Closes the rear end of a drone's tail boom and carries the fin on it. Datum: the boom's end, on its axis; distances run aft.

- Boom: carbon tube, 77 mm bore, bonded. A short 4 mm pin through the outboard side, 19 mm inside the end, sets the roll: the fin leans 0.95° outboard of the boom's own upright. The same plug serves the port and the starboard boom, so there is a pin hole on each side.
- Fin: a 25 mm tube at 150 mm, bonded, leaning 1.45° from square to the boom. It reaches about 19 mm below the axis.
- Cable: a 5 mm lead comes along the boom and turns up into the fin at 108 mm.
- Room: inside a fairing of 39 mm radius at the boom's end, 32 mm at 126 and 23 mm at 171.
- Load, estimated at 51 m/s: 300 N sideways, 150 mm above the axis; 350 N up or down at the fin tube.
- Far aft, so every gram counts. 48 a year.

Round neighbours and a round fairing make this a turned part. It is a hollow cone with a solid tip.

The front 49 mm goes into the boom at 76.6 mm across, which leaves 0.2 mm a side for glue. Its wall is only 1.8 mm. Where it leaves the boom, 350 N on a 150 mm arm gives 53 N m over 6,400 mm³, or 8 MPa. The 300 N sideways adds 45 N m of bending and 45 N m of twist. With both loads at once the stress is about 12 MPa, and 6061-T6 aluminium yields at about 240.

Behind the boom the outside tapers to 34 mm at 169 mm, inside the fairing all the way. The last 38 mm are left solid. The fin tube's 25.2 mm hole goes through there, so the tube is held over about 40 mm.

A 16 mm hole in the top lets the cable out of the hollow. The two 4.1 mm pin holes both sit 0.95° above the middle, so a pin from the outboard side sets the fin upright on either boom while the glue cures. From the inboard side it would lean the fin by 1.9°. The part is anodised all over, pin holes too: bare aluminium corrodes beside carbon, and the pin's 0.1 mm of play leaves room for the film.

CAD program (CadQuery, mm):

```python
"""Boom plug. Carries the fin's spar on the boom's end.

z runs forward along the boom, from over the aircraft's main axle, and y is up; the boom's end lies at z = -2019.
"""

import math
import cadquery as cq

GLUE = 0.1  # bond line
RAW_FIT = 0.4  # across a piece that is bonded into the bore of a drawn tube
DIHEDRAL = 0.95
BOOM_RISE = 1.45  # degrees toward the tail
BOOM_D = 80
BOOM_WALL = 1.5


def peg(place, d, z0, z1):
    """A cylinder along the z of a place."""
    return cq.Workplane(place).workplane(offset=z0).circle(d / 2).extrude(z1 - z0)


def turned(outside, inside):
    """A round piece from (diameter, z) points along its outside and its bore, both with z rising."""
    points = [(d / 2, z) for d, z in [*outside, *inside[::-1]]]
    return cq.Workplane("XZ").polyline(points).close().revolve(360, (0, 0, 0), (0, 1, 0))


TAIL_TUBE = (25, 1)
BOOM_BORE = BOOM_D - 2 * BOOM_WALL
BOOM_PLUG = ([(34, -2188), (58, -2140), (BOOM_BORE - 1, -2062), (BOOM_BORE - 1, -2020), (BOOM_BORE - RAW_FIT, -2019), (BOOM_BORE - RAW_FIT, -1971), (BOOM_BORE - 1.5, -1970)],
             [(0, -2188), (0, -2150), (44, -2150), (44, -2145), (54, -2138), (BOOM_BORE - 4, -2060), (BOOM_BORE - 4, -1970)])
PLUG_PIN = (4, 8)  # sets the fin upright, from the boom's outboard side; the inboard hole vents the boom
FIN_SPAR_X = -2168
FIN_CABLE_X = -2126

plug = turned(*BOOM_PLUG)

# the fin stands upright on the rising boom
rise = math.radians(BOOM_RISE)
for x, d, start in ((FIN_SPAR_X, TAIL_TUBE[0] + 2 * GLUE, -40), (FIN_CABLE_X, 16, 0)):
    place = cq.Plane(origin=(0, 0, x / math.cos(rise)), xDir=(1, 0, 0), normal=(0, math.cos(rise), -math.sin(rise)))
    plug = plug.cut(peg(place, d, start, 45))

for side in (1, -1):
    place = cq.Plane(origin=(side * BOOM_D / 2, 0, -2000), xDir=(0, 1, 0), normal=(side, 0, 0))
    pin_hole = peg(place, PLUG_PIN[0] + GLUE, -PLUG_PIN[1], 0)
    plug = plug.cut(pin_hole.rotate((0, 0, 0), (0, 0, 1), side * DIHEDRAL))

result = plug
```
